- The trailing end of a 31 g robot rests on this one roller. It rolls when the robot runs straight and is dragged sideways when it pivots.
- Axle: steel wire, 0.8 mm, lying across the robot with its centre 3 mm above the floor. It is two wire ends that enter from both sides and meet in the middle with a 0.4 mm gap.
- Each end is straight for 3 mm from the centre and then bends away, so there are 6 mm between the bends.
- Load: 0.06 N. Speed over the floor: up to 0.2 m/s rolling, and 0.3 m/s sideways in a pivot.
- No lubricant; desks and hard floors, some dust.
- 300 a year.

The roller must slide with little friction as well as roll, and run dry on steel. Acetal does both, and it turns cleanly. Drilled, turned and parted from bar in one chucking, the bore comes out true to the outside, and 300 a year need no tooling.

The axle's height fixes the diameter at 6 mm. I make it a ball, because an edge would catch on the desk when the tail swings sideways.

The ends are cut flat to a length of 5.6 mm. That leaves 0.2 mm each side before the bends in the axle, so the roller stays on the straight wire and can't wander.

The bore is 1 mm, 0.2 mm over the wire. The two axle ends need not line up perfectly for the roller to turn.

The model, in FreeCAD:

```python
"""Bead."""

import FreeCAD as App
import Part
from FreeCAD import Vector

BEAD_D = 6
BEAD_L = 5.6
BEAD_BORE = 1

bead = Part.makeSphere(BEAD_D / 2)
bead = bead.common(Part.makeCylinder(BEAD_D, BEAD_L, Vector(0, 0, -BEAD_L / 2)))
bead = bead.cut(Part.makeCylinder(BEAD_BORE / 2, 2 * BEAD_L, Vector(0, 0, -BEAD_L)))

result = bead
Part.show(result)
```
